We need the link between hip roll and hip pitch on a running robot, 300 a year, preferably one shape for both hips.

Take the centre of the roll output face as datum: x forward, y outboard, z up. That output has a 35 mm pilot, 2.5 mm high, eight M6 threads on 50 mm, 28 degrees either side of four 10 mm pins on 54 mm. The pins stand out 4 mm, the first along y.

The pitch drive is a 108 mm drum with its axis along y at x = 65.5. Its output face is at y = 10, and turns a 108 mm cup that reaches to y = 28. Hold it at its rear flange, y = -58: pilot 93.6 mm, eight M4 and two 4 mm dowels on 101 mm.

Two 4 mm power cores and a data pair leave the roll axis and must reach the drum's rear end. Beyond y = 20, keep a 115 mm cylinder about the pitch axis free for a moving lead.

A landing puts 1.5 kN upward at y = 115, with up to 220 N m about the pitch axis.

The landing force acts 115 mm beside the roll axis, so the saddle on the roll output must pass 173 N m of twist. The force also acts 65.5 mm ahead of the output face, which adds 98 N m to the pitch drive's 220 N m: up to 318 N m of tilt. I mill the cradle from 7075.

The saddle is a 75 mm disc, 22 mm deep, hollowed by the drum's 109 mm bore to 11 mm at mid-height. Its M6 heads sit in counterbores, four over 6 mm floors and four over 4 mm floors, and the holes for the four pins go right through it.

The holding ring is 8 mm thick and lies 20.5 mm inboard of the saddle's edge. A 3 mm sleeve and a 75 mm high back tie the two together. Toward the front the sleeve is cut away on a slant to a 13 mm deep rim, since the load runs to the saddle behind.

A 10 mm hole along the back takes the cores and the data pair to the drum's rear. A 116 mm relief keeps the saddle's metal clear of the moving lead, but not its screws: over 6 mm floors, the two M6 heads at y = 22 would stand 3.5 mm into the 115 mm cylinder and touch the turning cup, and the two at y = -22 would touch the drum. So these four counterbores go down to 4 mm floors, for low-head M6x12 screws (DIN 7984) with heads 4 mm high, which reach 8 mm into the output's threads. Their heads end 8 mm off the roll face and 57.9 mm from the pitch axis, 0.4 mm outside the cylinder and 3.9 mm off the cup and the drum. The part is alike above and below the roll axis, so turned over it serves the other hip.

The model, in CadQuery:

```python
"""Hip cradle. A saddle on the roll output, with a ring that holds the pitch drive by its cover. A sleeve, cut away toward the front, ties the ring to the saddle. It serves both sides.
Drawn for the left hip, with the origin where the pitch axis crosses the roll axis: the roll output's face lies at x = -65.5."""

import math
import cadquery as cq

HIP_AHEAD, LEG_OUT = 39.5, 115
LEAD, EDGE = 0.5, 0.3  # lead-in chamfers, large and small
SLIP = 0.04
CLEAR = {6: 6.6}
LARGE = dict(
    d=108, pilot=93.6, mount=11, rim=68, ring=8,
    tie=4, ties=8, tie_circle=101, dowel=4,
    spigot=35, bolt_circle=50, bolt_aside=28, planets=4, pin=10,
    bearing=70, shoulder=2.5, module=1, pinion=27, annulus=81)
DOWEL_PLAY = 0.04
centres = LARGE["module"] * (LARGE["annulus"] - LARGE["pinion"]) / 2
dowel_hole = LARGE["dowel"] + DOWEL_PLAY
pin_hole = LARGE["pin"] + SLIP  # in the link on the output, for the planet pins' ends
ADAPTER_END = 86
CORE = 4
RING_D, CRADLE_R, CRADLE_LIP, CRADLE_HEEL, CRADLE_TOE = 115, LARGE["d"] / 2 + LEAD, 5, -40, 12  # round the pitch drive
ROLL_FACE, CRADLE_FLOOR, SADDLE_T, SADDLE_STEP, CABLE_WAY = -26, 6, 22, 20, 10
LOW_FLOOR = 4  # under the four low-head screws, DIN 7984 M6x12
CRADLE_BACK, CRADLE_WAY = ROLL_FACE - HIP_AHEAD, CRADLE_R + CORE / 2
THIGH_IN = -30
KNEE_FACE = THIGH_IN + LARGE["mount"]
PITCH_FACE = LEG_OUT + KNEE_FACE - ADAPTER_END

half = LARGE["bearing"] / 2 + LARGE["shoulder"]
rim_y = PITCH_FACE - LARGE["rim"]
end, lip = rim_y - LARGE["ring"], rim_y + CRADLE_LIP

# ring and sleeve, blended into the block behind them
part = (
    cq.Workplane("XZ", origin=(0, end, 0))
    .circle(RING_D / 2)
    .extrude(end)
    .union(cq.Workplane("XY").box(-CRADLE_BACK, -end, 2 * half).translate((CRADLE_BACK / 2, end / 2, 0)))
    .edges("|Y")
    .edges(cq.selectors.BoxSelector((-50, end - 1, -half - 1), (-10, 1, half + 1)))
    .fillet(30)
)

# the sleeve is cut away toward the front
front = (
    cq.Workplane("XY", origin=(0, 0, -RING_D))
    .polyline([(CRADLE_HEEL, 0), (CRADLE_TOE, lip), (RING_D, lip), (RING_D, 0)])
    .close()
    .extrude(2 * RING_D)
    .edges(cq.selectors.NearestToPointSelector((CRADLE_TOE, lip, 0)))
    .fillet(30)
)
part = part.cut(front)

# saddle
part = part.union(cq.Workplane("YZ", origin=(CRADLE_BACK, 0, 0)).circle(half).extrude(SADDLE_T))

# room for the pitch drive
drive = cq.Workplane("XZ", origin=(0, PITCH_FACE + half, 0))
part = part.cut(drive.circle(CRADLE_R).extrude(half + LARGE["rim"]))
part = part.cut(drive.circle(CRADLE_R + 3.5).extrude(half + PITCH_FACE - SADDLE_STEP))  # the ankle's lead sweeps by here

# ring round the drive's cover: pilot bore, threads for the tie screws, and holes for the dowels
rear = cq.Workplane("ZX", origin=(0, rim_y, 0))
part = (
    part.copyWorkplane(rear)
    .pushPoints([(0, 0)])
    .cskHole(LARGE["pilot"], LARGE["pilot"] + 2 * EDGE, 90)
    .copyWorkplane(rear)
    .polarArray(LARGE["tie_circle"] / 2, 180 / LARGE["ties"], 360, LARGE["ties"])
    .hole(LARGE["tie"])
    .copyWorkplane(rear)
    .pushPoints([(-LARGE["tie_circle"] / 2, 0), (LARGE["tie_circle"] / 2, 0)])
    .hole(dowel_hole)
)

# the face on the roll output: its pilot bore and its dowel holes, right through
output = cq.Workplane("ZY", origin=(CRADLE_BACK, 0, 0))
part = (
    part.copyWorkplane(output)
    .pushPoints([(0, 0)])
    .cskHole(LARGE["spigot"], LARGE["spigot"] + 2 * LEAD, 90, SADDLE_T)
    .copyWorkplane(output)
    .polarArray(centres, 0, 360, LARGE["planets"])
    .cskHole(pin_hole, pin_hole + 2 * EDGE, 90, SADDLE_T)
)

# screws into the roll output
saddle = cq.Workplane("YZ", origin=(CRADLE_BACK + SADDLE_T, 0, 0))
near = LARGE["bolt_circle"] * math.sin(math.radians(LARGE["bolt_aside"]))
far = LARGE["bolt_circle"] * math.cos(math.radians(LARGE["bolt_aside"]))
part = (
    part.copyWorkplane(saddle)
    .rarray(near, far, 2, 2)
    .cboreHole(CLEAR[6], 10.5, SADDLE_T - CRADLE_FLOOR)
    .copyWorkplane(saddle)
    .rarray(far, near, 2, 2)
    .cboreHole(CLEAR[6], 10.5, SADDLE_T - LOW_FLOOR)  # clear of lead, cup and drum
)

# cable way
part = (
    part.copyWorkplane(cq.Workplane("XZ", origin=(0, end, 0)))
    .pushPoints([(-CRADLE_WAY, 0)])
    .hole(CABLE_WAY, -end - 10)
)

result = part
```
